Four legs carry a spraying drone on the ground and its tank in the air. Each leans outwards by 22°. Distances run down the leg's axis from the body's underside.

- 7 to 32 mm: a socket with an 18.1 mm bore and a floor at 7 mm, crossed by an M4 bolt at 19 mm.
- 150 mm: a flat stay, held by an M4 bolt parallel to the first.
- 184 mm: the tank's clamp, for 18 mm.
- 513 mm: a clamp for 18 mm, whose cross brace ties the leg to the opposite one.
- 602 mm: the axis of an 18 mm skid, square to the leg, joined by a clamp that grips the leg's last 30 mm.

Loads: 309 N upwards at the skid in a hard, level landing; in flight the tank pulls down the leg with up to 150 N. Mud and spray. 4,000 a year.

Socket and clamps take a plain 18 mm round, so tube cut to length does the job without a mould or die. I use 6061-T6 for its strength at low mass, anodised against mud and spray.

The worst bending is at the brace, 89 mm from the skid's axis. The part of 309 N that acts across the leaning leg is 116 N, which gives 10.3 N m. With a 1.5 mm wall the tube's modulus is 296 mm³, so it bears 35 MPa, and 38 with the thrust along it. That leaves a wide margin for landings that aren't level.

The tube is 585 mm long. It starts on the socket's floor and ends 10 mm short of the skid's axis.

Two 4.5 mm cross holes, 12 and 143 mm from the top, take the M4 bolts. The tank's pull presses on the upper bolt at 150 N / (2 x 4 x 1.5 mm) = 13 MPa.

The part in FreeCAD (millimetres):

```python
"""Leg, upside down: z = 0 is its upper end, 7 mm down the axis from the body's underside, and +Z runs down the leg."""

import FreeCAD as App
import Part
from FreeCAD import Vector

CLEAR = {2.5: 2.9, 3: 3.4, 4: 4.5, 5: 5.5}  # clearance holes
LEG_D = 18
LEG_WALL = 1.5
LEG_START = 7
LEG_L = 585
LEG_BOLT = 19
STAY_BOLT = 150


def drilled(shape, d, places, along, depth):
    return shape.cut([Part.makeCylinder(d / 2, depth, at, along) for at in places])


def make_ring(outside, bore, length):
    return Part.makeCylinder(outside / 2, length).cut(Part.makeCylinder(bore / 2, length))


part = make_ring(LEG_D, LEG_D - 2 * LEG_WALL, LEG_L)
part = drilled(part, CLEAR[4], [Vector(0, -LEG_D, at - LEG_START) for at in (LEG_BOLT, STAY_BOLT)], Vector(0, 1, 0), 2 * LEG_D)

result = part
Part.show(result)
```
